The cutting deck of a mower is raised by cranks cut from 8 mm steel plate. Each crank turns on a shoulder screw held in a bearing on the chassis, and this part connects plate and screw.

From the plate's outer face, outward positive:
- The plate has a 20.2 mm hole and reaches to −8 mm.
- On two of the four cranks, a tube of 20 mm bore and 25 mm outside stands against the plate's inner face, on the same axis.
- The screw's 12 mm shoulder must seat at +10 mm. Its M10 thread reaches 16 mm further in.
- The bearing's 24 mm flange faces the part at +10.5 mm and rubs on it.

If the deck jams under one crank, its screw carries up to 5 kN across its axis. The joint to the plate is permanent. Annual need: 2000.

The part has to centre on the plate, centre the tube where there is one, and give the screw a square seat. One turned piece does all three: a 25 mm head 10 mm long, which sets the shoulder's distance, and a 19.9 mm spigot 16 mm long. Half of the spigot fills the plate and the other half enters the tube, so the tube lines up before welding.

S235 bar is chosen because it welds without preheating. The head is 1 mm larger than the bearing flange, which therefore rubs on a full face.

An 8.5 mm hole runs right through, tapped M10 for 24 mm from the head. That is 8 mm more than the screw reaches. The open hole also lets hot gas out of the tube during welding. The thread and the head's whole outer face are masked for the powder coat. Under the shoulder, the coat would creep and let the screw work loose, and the bearing flange would rub it off.

CAD program (build123d, mm):

```python
"""Crank boss."""

from build123d import *

UP, DOWN = (Align.CENTER, Align.CENTER, Align.MIN), (Align.CENTER, Align.CENTER, Align.MAX)
ARM_T = 8
FRAME_X = 300
RAIL_W = 30
RAIL_X = FRAME_X - RAIL_W / 2
AXLE_TAP = 24
CRANK_X = 242
SHAFT_TUBE_D = 25
PIVOT_L = 50
BOSS_L, SPIGOT_D, SPIGOT_L = RAIL_X - PIVOT_L / 2 - CRANK_X - ARM_T, 19.9, 16

with BuildPart() as boss:
    Cylinder(SHAFT_TUBE_D / 2, BOSS_L, align=UP)
    Cylinder(SPIGOT_D / 2, SPIGOT_L, align=DOWN)
    rings = boss.edges().filter_by(GeomType.CIRCLE).sort_by(Axis.Z)
    chamfer([rings[0], rings[-1]], 0.5)
    Hole(4.25)
    with Locations((0, 0, BOSS_L)):
        Hole(5, AXLE_TAP)  # M10

result = boss.part
```
